A wall-finishing robot steers each drive wheel through a small gear train under its deck. The train needs a fence against fingers and site debris.

Plan sizes are from the wheel's swivel axis, heights from the deck's underside.
- Idler: 100 across its teeth, 140 out. Pinion: 44 across, 208 out. Two 19 mm pillars stand at 208 out, 52 to each side.
- A steel plate closes the train from below. Its top is 58.6 down; it is 140 wide and ends 248 out with R20 corners. The guard stands on it, inside its outline.
- On the swivel side, a round skirt of 212 diameter closes the train. The idler reaches through a window in it, 78 wide, to the swivel's gear.
- Above the skirt, a flange of 250 diameter fills the first 16 mm under the deck.
- Plate and guard are offered up together from below, and must not touch deck or flange.
- No working load, only knocks. 200 a year.

The skirt already closes one side, so the fence needs only three: a U, open toward the swivel. One strip of 1.52 mm S235, laser cut and bent twice, does it without a corner seam. Mild steel can be welded straight to the plate, so there are no flanges or holes.

The U is 136 mm wide outside and ends 246 mm out, which leaves 2 mm of plate round it for the weld. Inside, it clears the pillars by 5 mm and the idler by 16 mm. The bends have a 20 mm inside radius and follow the plate's rounded corners.

The legs start 90 mm out, about 6 mm from the skirt. The strip is 56.6 mm high and stops 2 mm short of the deck, so the plate alone sets the height. The swivel's flange would still foul the leg ends, so each has a notch 20 mm long and 16 mm deep, which passes 2 mm under the flange.

CAD program (CadQuery, mm):

```python
"""Gear guard. Fences the idler and the pinion.

The origin is on the swivel axis at floor level: y runs out toward the pinion, z up. The deck's underside is at z = 317.
"""

import cadquery as cq

SKIN = 1.52
PLATE_M = 7.94
LOW_Z = 317
BASE_T = 16
MODULE = 2
RING_TEETH = 92
IDLER_TEETH = 48
PINION_TEETH = 20
IDLER_AT = MODULE * (RING_TEETH + IDLER_TEETH) / 2
PINION_AT = IDLER_AT + MODULE * (IDLER_TEETH + PINION_TEETH) / 2
STEER_PLATE_Z = 250.5
PILLAR_Z = STEER_PLATE_Z + PLATE_M
TRAIN_X = 68
TRAIN_Y0 = 90
TRAIN_Y1 = PINION_AT + 38


def bent_block(inset, radius):
    """Block from the open end of the guard, its two far corners rounded."""
    return (
        cq.Workplane("XY", origin=(0, TRAIN_Y0, PILLAR_Z))
        .box(
            2 * (TRAIN_X - inset),
            TRAIN_Y1 - inset - TRAIN_Y0,
            LOW_Z - 2 - PILLAR_Z,
            centered=(True, False, False),
        )
        .edges("|Z and >Y")
        .fillet(radius)
    )


notch = cq.Workplane("XY", origin=(0, TRAIN_Y0, LOW_Z - BASE_T - 2)).box(
    2 * TRAIN_X, 20, BASE_T + 2, centered=(True, False, False)
)

guard = bent_block(0, 20 + SKIN).cut(bent_block(SKIN, 20)).cut(notch)

result = guard
```
